The head of a lobby robot turns on a hollow shaft in two 6905-2RS bearings (25 x 42 x 9). This part carries the bearings and stands on the neck plate.

Heights are from the plate's top face, on the pan axis.
- The plate is 6 thick, with a 48 bore and four holes for M5 screws from below, on a 57 circle.
- The shaft puts the bearings' lower faces at -3 and +48.
- A flange on the shaft, 56 across, turns between heights 59 and 67.
- The part passes up through a 71 hole in the body shell. The underside of the head is at 70.

A visitor may push the head with 75 N, 310 above the plate. Dust from the hall must not fall straight onto the upper bearing. The head turns slowly, ±60 degrees. Quantity: 150 a year.

What matters most is that both bearing seats share one axis, square to the plate. A turned body in 6061 gives that. It is worked from both ends, the second in bored soft jaws, and then anodised with the fits masked.

The seats are 41.98 for the 42 rings, with a 38 waist between them as a shoulder for each. The push of 75 N loads the upper bearing with about 75 x 308 / 51 = 450 N, little for a 6905.

A pilot 47.94 across and 3 high centres the body in the plate's 48 bore, and also holds part of the lower bearing. Four M5 threads, 12 deep, take the screws from below.

The outside is 70, which passes the 71 hole. The top ends at 68, 2 under the head. There a 58 cup surrounds the shaft's 56 flange with 1 of gap all round, so dust has to turn two corners to reach the bearing.

The part in CadQuery (millimetres):

```python
"""Neck housing."""

import math
import cadquery as cq

WALL = 5
SADDLE_Z = 1156
NECK_POST_LEN = 60
HOUSING_Z = SADDLE_Z - WALL - NECK_POST_LEN
HOUSING_D, HOUSING_H, HOUSING_PILOT, PILOT_H, HOUSING_PCD, HOUSING_WAIST, HOUSING_CUP = 70, 68, 48, 3, 57, 38, 58
BEARING_D = 42
BEARING_W = 9
BEARING_SPAN = 51
LOW_BEARING_Z = HOUSING_Z - PILOT_H
TOP_BEARING_Z = LOW_BEARING_Z + BEARING_SPAN


def polar(radius, angle):
    return radius * math.cos(math.radians(angle)), radius * math.sin(math.radians(angle))


def bolt_circle(pcd, start=45):
    return [polar(pcd / 2, start + 90 * k) for k in range(4)]


def rims(part, d):
    """The round edges of one diameter, from the lowest up."""
    return part.edges("%CIRCLE").filter(lambda e: abs(2 * e.radius() - d) < 1e-3).sort(lambda e: e.Center().z).vals()


HOUSING_TAP, HOUSING_DRILL, PILOT_PLAY, BEARING_SEAT = 12, 16, 0.06, BEARING_D - 0.02  # seat N7

low, top = -PILOT_H, TOP_BEARING_Z - HOUSING_Z
part = (
    cq.Workplane("XY")
    .circle(HOUSING_D / 2)
    .extrude(HOUSING_H)
    .union(cq.Workplane("XY").circle((HOUSING_PILOT - PILOT_PLAY) / 2).extrude(-PILOT_H))
    .cut(cq.Workplane("XY", origin=(0, 0, low)).circle(HOUSING_WAIST / 2).extrude(PILOT_H + HOUSING_H))
)
for z in (low, top):
    part = part.cut(cq.Workplane("XY", origin=(0, 0, z)).circle(BEARING_SEAT / 2).extrude(BEARING_W))
part = part.cut(
    cq.Workplane("XY", origin=(0, 0, top + BEARING_W)).circle(HOUSING_CUP / 2).extrude(HOUSING_H)
)  # overlaps the shaft's flange against dust
part = part.newObject(
    [rims(part, BEARING_SEAT)[0], rims(part, BEARING_SEAT)[-1], rims(part, HOUSING_PILOT - PILOT_PLAY)[0], rims(part, HOUSING_D)[-1]]
).chamfer(0.5)
bolts = cq.Workplane("XY").pushPoints(bolt_circle(HOUSING_PCD))
part = part.cut(bolts.circle(5 / 2).extrude(HOUSING_TAP, combine=False))
part = part.cut(
    cq.Workplane("XY").pushPoints(bolt_circle(HOUSING_PCD)).circle(4.2 / 2).extrude(HOUSING_DRILL)
)

result = part
```
